The welded steel frame of an equipment cabinet has long rails of 30 × 30 mm tube, with their axes 530 mm apart. Please design the member that ties them together across the cabinet. Three lie on the cabinet floor and two at the top, flush with the rails, where the deck rests on them.

The worst-placed one supports a plate that carries a robot arm. When the arm brakes, about 2.4 kN acts up or down, spread along the member.  The cabinet is dry indoors, and the frame is coated as a whole. With five in each cabinet, the year's need is 500.

The rails' inner faces are 530 − 30 = 500 apart, so the member is a 500 length of square tube with plain sawn ends that butt against them. Using the rails' own 30 × 30 section brings all faces flush: the deck lies flat, and each joint can be welded over its full height. S235 suits the welding.

The wall is 2 mm. If the ends are taken as hinged, 2.4 kN spread over 500 gives 2,400 × 0.5 / 8 = 150 N m. The section modulus is about 1,800 mm³, so the stress is 83 MPa, roughly a third of yield. Welded ends lower it further.

There are no holes and no end preparation. One piece therefore serves in all five places, either way up, and comes off the saw ready to weld.

The model, in CadQuery:

```python
"""Cross rail."""

import cadquery as cq

TUBE = 30
TUBE_WALL = 2
RAIL_Y = 265

CROSS_RAIL_L = 2 * RAIL_Y - TUBE


def square_tube(length):
    """Along z, about the origin."""
    inside = TUBE - 2 * TUBE_WALL
    bore = cq.Workplane("XY").box(inside, inside, length).edges("|Z").fillet(TUBE_WALL)
    return cq.Workplane("XY").box(TUBE, TUBE, length).edges("|Z").fillet(2 * TUBE_WALL).cut(bore)


def make_cross_rail():
    return square_tube(CROSS_RAIL_L)


result = make_cross_rail()
```
